A servo motor has to be carried on the back of a cycloidal reducer that tilts a welding table. This piece joins the two and keeps the motor's shaft in line with the reducer's input.
- Datum: the reducer's rear face, on the common axis.
- Reducer: 136.04 mm centring bore, open for 3 mm behind the face; four M4 threads on a 146 mm circle, at 0°, 90°, 180° and 270°.
- Motor: face 37 mm from the datum, 95 mm pilot, four M8 screws on a 115 mm circle at 45°. It is 100 mm square and weighs 6.4 kg.
- Motor torque: up to 14 N m, both ways.
- Reducer and bell are put in together through a 156 mm bore.
- 100 a year.

Alignment is the whole job, so I turn it: the lip for the reducer and the pilot bore for the motor are cut in one chucking. Aluminium 6061-T6 is ample. The motor's 14 N m put about 14 / 0.073 / 4 = 48 N on each M4 screw.

The body is a plain ring 37 mm long, 155 mm outside so that it passes the 156 mm bore, and 95 mm inside. The lip is 2 mm high and 0.08 mm under the reducer's bore, so it can't touch bottom in a 3 mm recess.

The M4 screws run the full length from the motor's side. They stand at the middles of the motor's flat sides, where their heads clear its 100 mm frame. The M8 threads between them are 16 mm deep, twice their diameter, as they are cut in aluminium.

The part in OpenSCAD (millimetres):

```openscad
// Tilt bell.

$fn = 96;

PLAY = 0.04;
PITCH = 1.25;  // M8, ISO 261, coarse
CLEAR = 4.5;   // M4, ISO 273, medium
DRILL_POINT = 140;
eps = 0.5;

// AC servo 200 V 1.5 kW 4.78 N m
servo_pilot = 95;
servo_pcd = 115;
servo_bolt = 8;

// sealed single-stage cycloidal reducer 164:1, 630 N m
unit_pilot = 156;
unit_out = 136;
unit_back = 25;

LARGE_GAP = 62;
length = LARGE_GAP - unit_back;
lip = 2;
chamfer = 0.5;

module ring(pcd, count, first = 0) {
    for (k = [0 : count - 1])
        rotate([0, 0, first + 360 * k / count])
            translate([pcd / 2, 0, 0])
                children();
}

function toward(from, to, distance) = from + distance * (to - from) / norm(to - from);

// A turned profile as (radius, z) points, with its chamfers cut.
function corners(profile) =
    let (n = len(profile), points = [for (p = profile) [p[0] / 2, p[1]]])
    [for (k = [0 : n - 1])
        each len(profile[k]) > 2
            ? [toward(points[k], points[(k + n - 1) % n], profile[k][2]),
               toward(points[k], points[(k + 1) % n], profile[k][2])]
            : [points[k]]];

module turned(profile) {
    rotate_extrude($fn = 288)
        polygon(corners(profile));
}

module drilled(d, depth) {
    translate([0, 0, -depth - eps])
        cylinder(d = d, h = depth + 2 * eps);
}

module tapped(d, depth, pitch) {
    core = d - pitch;
    deep = depth + 2 * pitch;
    point = core / 2 / tan(DRILL_POINT / 2);
    rotate_extrude()
        polygon([
            [0, eps], [d / 2, eps], [d / 2, -depth], [core / 2, -depth],
            [core / 2, -deep], [0, -deep - point]
        ]);
}

// Between a reducer's rear face (z = 0) and its motor's flange; a lip centres it on the reducer.
bell_profile = [
    [unit_pilot - 1, 0, chamfer],
    [unit_pilot - 1, length, chamfer],
    [servo_pilot, length, chamfer],
    [servo_pilot, -lip],
    [unit_out - PLAY, -lip, chamfer],
    [unit_out - PLAY, 0]
];

module bell_holes() {
    translate([0, 0, length]) {
        ring((unit_pilot + unit_out) / 2, 4)
            drilled(CLEAR, length);
        ring(servo_pcd, 4, 45)
            tapped(servo_bolt, 2 * servo_bolt, PITCH);
    }
}

difference() {
    turned(bell_profile);
    bell_holes();
}
```
